- What crews grab to lift a fire monitor of about 32 kg off its robot, and to carry it.
- It is held at mid-length by one upright aluminium plate, 10 mm thick, whose hole is cut to suit. It lies square to the plate and is joined to it for good.
- Wet firefighting gloves; one hand on each side of the plate, or one person pulling near an end.
- Worst case: the whole 314 N at 100 mm from the plate.
- A pressure gauge's face lies 30 mm from the handle's axis on one side. It is unscrewed before a two-handed lift, but nothing may touch it.
- Outdoors, hosed down often. We build 100 a year.

A bar through the plate gives two grips from one piece. It is turned from 6061-T6, which welds to the aluminium plate and needs no paint.

Diameter is 35: thick enough for a gloved hand, and 12.5 mm clear of the gauge. At 255 long, each side has about 122 mm of grip.

Wet gloves slip on a smooth bar, so each side has five grooves, 5 wide and 1.5 deep, at 22 mm spacing. None is cut in the middle. That leaves a plain band 39 wide for the 10 mm plate and a weld on both faces.

Strength is no issue. 314 N at 100 mm is 31 N m, and in the 32 mm groove bottoms that makes less than 10 MPa, low even for metal softened by welding. Solid bar weighs about 0.65 kg, and it saves boring and plugging a tube. The ends have 2 mm chamfers.

CAD program (CadQuery, mm):

```python
"""Handle."""

import cadquery as cq

HANDLE_D = 35
HANDLE_L = 255

h, d = HANDLE_L / 2, HANDLE_D

handle = (
    cq.Workplane("XY")
    .circle(d / 2)
    .extrude(h, both=True)
    .faces("<Z or >Z")
    .edges()
    .chamfer(2)
)

groove = cq.Workplane("XY").circle(d / 2 + 1).circle((d - 3) / 2).extrude(2.5, both=True)
for k in (*range(-5, 0), *range(1, 6)):
    handle = handle.cut(groove.translate((0, 0, k * 22)))

result = handle
```
